A patrol vehicle's roof housing, with a laser scanner on top, stands on a tube hoop that rises from the frame. This part joins housing to hoop.

Datum: the middle of the hoop's top line; x forward, y left, mm.
- Hoop: aluminium tube of 30 diameter, running along y, straight to y ±107.
- Housing: four M5 screws from above at x ±24, y ±98, on bosses of 16 diameter.
- A network switch stands on the same face with two M4 screws, at (21, 48) and (-21, -48).
- The shell is lowered over it until the roof's underside is 28 above the datum. The housing's bosses come down through a roof opening 80 × 250.
- Load: housing and scanner weigh 1.5 kg. At 3 g that is 45 N, about 130 above the seat, from any side.
- Damp air. 50 a year.

Everything on top needs one flat face with threads in it, so this is a laser-cut 6061 plate, welded along the hoop.

It measures 76 × 240 mm with 8 mm corners. Its face stays 20 mm below the roof, so it needn't pass the opening. Seen from above it lies inside the opening, with at least 2 mm to spare fore and aft and 5 at each end, so all its threads can be reached from above, and it still leaves metal round the screws.

The side load tips the housing with 45 N × 130 mm = 5.9 N m. Across 48 mm that pulls on two screws with about 120 N, 60 each. Strength isn't the limit, then; thread is. A thickness of 8 mm gives the M5 screws one and a half diameters of thread in plain aluminium, with no nuts to reach for under the roof. The four M5 and two M4 holes are tapped right through.

The part in CadQuery (millimetres):

```python
"""Scanner seat."""

import cadquery as cq

SEAT_SIZE = (76, 240)
SEAT_SCREWS = (48, 196)
PLATE = 8
ROOF_SWITCH_SIZE = (56, 110, 22)
UNIT_FOOT = (14, 4)
SIDES = (1, -1)  # left, right


def foot_screws(size):
    """A unit has a foot at two opposite corners."""
    return [(k * (size[0] - UNIT_FOOT[0]) / 2, k * (size[1] - UNIT_FOOT[0]) / 2) for k in SIDES]


result = (
    cq.Workplane("XY")
    .rect(*SEAT_SIZE)
    .extrude(PLATE)
    .edges("|Z")
    .fillet(8)
    .faces(">Z")
    .workplane(origin=(0, 0, PLATE))
    .rarray(*SEAT_SCREWS, 2, 2)
    .hole(5)
    .faces(">Z")
    .workplane(origin=(0, 0, PLATE))
    .pushPoints(foot_screws(ROOF_SWITCH_SIZE))
    .hole(4)
)
```
